This plate closes the top of a plasma table's torch carriage. It carries the lifter's ball screw and the servo that turns it by a belt.

Datum: the carriage's top face and its back. In mm:

- Carriage: 224 wide; its 14 thick rear web may be tapped.
- Screw axis: 29 forward. Two 6001 bearings, 28 x 8 each, their upper face 20 above the datum, with a cap over them. Its four M4 screws stand round the axis, 22 apart fore and aft and 46 across.
- Pulleys: 16 wide, from 28 to 44 above the datum.
- Servo: axis 46 back, shaft up. Body 60 square and 122 long, spigot 50, M5 holes on a 70 circle, shaft 30 long. The belt needs ±2 of adjustment.
- Below the servo, a guard stands 112 under the datum.
- A moving slide passes 50 forward.
- A belt guard sits on top, held by two M4 screws 84 apart across the plate, 15 back.

The screw pushes up or down with 2.0 kN at most. The plate travels with the torch, in conductive dust. 40 a year.

The plate is 138 x 220 x 20 mm, milled from 6061 to save moving mass.

The thickness holds both bearings: a 28 mm seat 16 mm deep, with 4 mm left below. The bore through that floor is 23 mm, so it carries only the outer rings. At full load the floor sees 2,040 / (3.14 x 28 x 4) = 6 MPa in shear.

The servo can't hang under the full thickness. Its shaft would end at 30 mm and catch 2 mm of the pulley, and its body would hit the guard below. A pocket thins the plate to 6 mm there. The shaft then reaches 44 mm, and the body ends 4 mm above the guard. Slots for spigot and screws give the belt its ±2 mm.

The front edge is 48 mm forward: 5 mm of wall in front of the seat, 2 mm short of the slide. Four sunk M6 screws hold the plate to the carriage's web. It is anodised, with the bearing seat masked.

The model, in build123d:

```python
"""Top plate. Carries the screw's bearings; the lifter motor hangs in a pocket and slides to tension its belt.

The carriage's top face is at z = 390 and its back at x = 0; forward is -x.
"""

import math
from collections import namedtuple
from itertools import pairwise
from build123d import *

X, Y, Z = Vector(1, 0, 0), Vector(0, 1, 0), Vector(0, 0, 1)
CUT = Mode.SUBTRACT


def frame(origin, z, x=None):
    """A place whose z axis points along z."""
    return Location(Plane(origin, x_dir=x or (Y if abs(z.X) > 0.9 else X), z_dir=z))


def spots(way, xs, ys, zs):
    """A grid of places on a face that looks along way."""
    xs, ys, zs = ([v] if isinstance(v, (int, float)) else v for v in (xs, ys, zs))
    return [frame((x, y, z), way) for x in xs for y in ys for z in zs]


def row(count, pitch, middle=0):
    return [middle + (k - (count - 1) / 2) * pitch for k in range(count)]


def within(frames, places):
    return [f * p for f in frames for p in places]


def raised(places, height):
    return within(places, [Pos(0, 0, height)])


def polar(radius, degrees):
    return radius * math.cos(math.radians(degrees)), radius * math.sin(math.radians(degrees))


PITCH = {3: 0.5, 4: 0.7, 5: 0.8, 6: 1, 8: 1.25, 10: 1.5, 12: 1.75, 16: 2, 24: 3}
CLEAR = {3: 3.4, 4: 4.5, 5: 5.5, 6: 6.6, 8: 9, 10: 11, 12: 13.5, 16: 17.5, 24: 26}
CAP_HEAD = {3: 5.5, 4: 7, 5: 8.5, 6: 10, 8: 13, 10: 16, 12: 18, 16: 24}
Servo = namedtuple("Servo", "width length spigot circle screw flange shaft reach key key_top torque")
RACK_MOTOR = Servo(80, 151, 70, 90, 6, 8, 19, 35, 6, 12, 2.39)  # servo 80, 750 W, rotor 2.9 kg cm2
LIFT_MOTOR = Servo(60, 122, 50, 70, 5, 7, 14, 30, 5, 9, 0.64)  # servo 60, 200 W, with brake
SERVO_HOLES = {motor: [Pos(*polar(motor.circle / 2, a)) for a in (45, 135, 225, 315)] for motor in (RACK_MOTOR, LIFT_MOTOR)}
LEAD_IN = 0.8
CARRIAGE_Z = (-110, 390)
CARRIAGE_BACK = 14
SCREW_X = -29
TOP_PLATE_X, TOP_PLATE_W, TOP_PLATE_T, LIFT_MOTOR_SEAT = (-48, 90), 220, 20, 6
TOP_Z = CARRIAGE_Z[1] + TOP_PLATE_T
TOP_PLATE_HOLES = spots(Z, -CARRIAGE_BACK / 2, (-90, -42, 42, 90), CARRIAGE_Z[1])
THRUST_D = 28
THRUST_W = 8
THRUST_AT = Pos(SCREW_X, 0, TOP_Z)
THRUST_HOLES = spots(Z, row(2, 22), row(2, 46), 0)
LIFT_CENTRES = 75
LIFT_MOTOR_AT = frame((SCREW_X + LIFT_CENTRES, 0, TOP_Z - LIFT_MOTOR_SEAT), -Z)
GUARD_AT, GUARD_HOLES = Pos(15, 0, TOP_Z), spots(Z, 0, row(2, 84), 0)
POCKET_R = 7
TOP_PLATE_GRIP = 13


def block(xs, ys, zs, mode=Mode.ADD):
    """A box between pairs of coordinates; a single number is a width about zero."""
    spans = [(-v / 2, v / 2) if isinstance(v, (int, float)) else sorted(v) for v in (xs, ys, zs)]
    with Locations(tuple(sum(s) / 2 for s in spans)):
        Box(*(b - a for a, b in spans), mode=mode)


def rod(d, z0, z1, at=(Pos(),), mode=Mode.ADD):
    """A cylinder on the z axis of each place."""
    with Locations(*raised(at, (z0 + z1) / 2)):
        Cylinder(d / 2, abs(z1 - z0), mode=mode)


def prism(outline, z0, z1, plane=Plane.XY, radius=0, mode=Mode.ADD):
    """A polygon, its corners rounded, extruded between two heights over the plane."""
    if sum(a[0] * b[1] - a[1] * b[0] for a, b in pairwise([*outline, outline[0]])) < 0:
        outline = outline[::-1]
    with BuildSketch(plane.offset(z0)) as sketch:
        Polygon(*outline, align=None)
        if radius:
            fillet(sketch.vertices(), radius)
    extrude(sketch.sketch, z1 - z0, dir=plane.z_dir, mode=mode)


def oblong(w, h, x=0, y=0):
    return [(x - w / 2, y - h / 2), (x + w / 2, y - h / 2), (x + w / 2, y + h / 2), (x - w / 2, y + h / 2)]


def slot(at, length, width, z0, z1, mode=CUT):
    for place in at:
        with BuildSketch(Plane(place).offset(z0)) as sketch:
            SlotOverall(length, width)
        extrude(sketch.sketch, z1 - z0, mode=mode)


def drill(at, d, depth):
    rod(d, -depth, 0, at, CUT)


def tap(at, d, depth):
    """Blind threads; the core hole runs three pitches deeper."""
    drill(at, round(d - PITCH[d] + 0.01, 1), depth + 3 * PITCH[d])
    drill(at, d, depth)


def lead_in(at, d):
    """A chamfer at the mouth of a seat."""
    with Locations(*at):
        Cone(d / 2, d / 2 + LEAD_IN, LEAD_IN, align=(Align.CENTER, Align.CENTER, Align.MAX), mode=CUT)


def counterbore(d):
    return math.ceil(CAP_HEAD[d] + 0.5)


def screw_holes(at, d, thickness, grip=None):
    """Clearance holes through a wall that lies on these places, counterbored down to grip."""
    rod(CLEAR[d], 0, thickness, at, CUT)
    if grip:
        rod(counterbore(d), grip, thickness, at, CUT)


with BuildPart() as part:
    block(TOP_PLATE_X, TOP_PLATE_W, (CARRIAGE_Z[1], TOP_Z))
    screw_holes(TOP_PLATE_HOLES, 6, TOP_PLATE_T, TOP_PLATE_GRIP)
    drill([THRUST_AT], THRUST_D, 2 * THRUST_W)  # housing seat 6001
    lead_in([THRUST_AT], THRUST_D)
    drill([THRUST_AT], THRUST_D - 5, TOP_PLATE_T)
    tap(within([THRUST_AT], THRUST_HOLES) + within([GUARD_AT], GUARD_HOLES), 4, 11)
    prism(oblong(LIFT_MOTOR.width + 10, LIFT_MOTOR.width + 6), 0, TOP_PLATE_T, Plane(LIFT_MOTOR_AT), POCKET_R, CUT)
    slot([LIFT_MOTOR_AT], LIFT_MOTOR.spigot + 4, LIFT_MOTOR.spigot + 0.1, -LIFT_MOTOR_SEAT, 0)
    slot(within([LIFT_MOTOR_AT], SERVO_HOLES[LIFT_MOTOR]), CLEAR[5] + 4, CLEAR[5], -LIFT_MOTOR_SEAT, 0)

result = part.part
```
